Our underwater camera tilts up and down inside a fixed, sealed window that lies across the bow. Design the window.

It must be clear all round the tilt axis, because the camera looks anywhere from straight up to straight down. Measured from mid-length on that axis, metal end caps bear on its ends at ±65. Their spigots are 89.86 in diameter, each with two O-rings (84 × 3.5) at 4.5 and 12 inside the ends, in grooves 84.4 across at the root and 4.4 wide. The caps' shoulders are 110 across. The camera's front corner sweeps a radius of 41.8. The float around it leaves a pocket of 57 radius.

Pressure is 30 bar outside and none inside, in water of 0 to 30 °C. The caps pass their full end load through your part. Each vehicle has one; we make 100 vehicles a year.

A plain tube gives the same view at every tilt angle, with only static seals. I turn it from acrylic and polish it: acrylic is clear, is easily machined, and can be polished again after scratches.

The 90 bore fits the spigots and clears the camera's sweep by 3.2. The outside is 110, level with the caps' shoulders, which leaves 2 to the float. With that wall of 10, hoop stress at the bore is 2 × 3 × 55² / (55² − 45²) = 18 MPa, and the caps add 3 × 110² / (110² − 90²) = 9 MPa along it. Both are well below acrylic's short-term strength, but it creeps, so long dives are to be proof-tested.

There are no holes, threads or grooves in it, because cracks would start there. The mouths open to 91.8 over 2.2 mm, to lead the O-rings in. In their grooves the rings stand 84.4 + 2 × 3.5 = 91.4 across, so a mouth of 91.2 would be 0.2 too small, and its edge could cut them. The taper ends just short of the first groove, 2.3 inside.

The part in OpenSCAD (millimetres):

```openscad
// Camera tube.

$fn = 240;

PORT_D = 110;
PORT_BORE = 90;
PORT_HALF = 65;
PORT_OUT = [[PORT_D - 1, -PORT_HALF], [PORT_D, 0.5 - PORT_HALF]];
PORT_IN = [[PORT_BORE + 1.8, -PORT_HALF], [PORT_BORE, 2.2 - PORT_HALF]];

// A lathe outline that is alike at both ends.
function ends(half) = concat(
    half,
    [for (i = [len(half) - 1 : -1 : 0]) [half[i][0], -half[i][1]]]
);

function reversed(points) = [for (i = [len(points) - 1 : -1 : 0]) points[i]];

// Revolves the half section between two outlines of [diameter, z].
module turned(outside, inside) {
    rotate_extrude()
        polygon([for (p = concat(outside, reversed(inside))) [p[0] / 2, p[1]]]);
}

turned(ends(PORT_OUT), ends(PORT_IN));
```
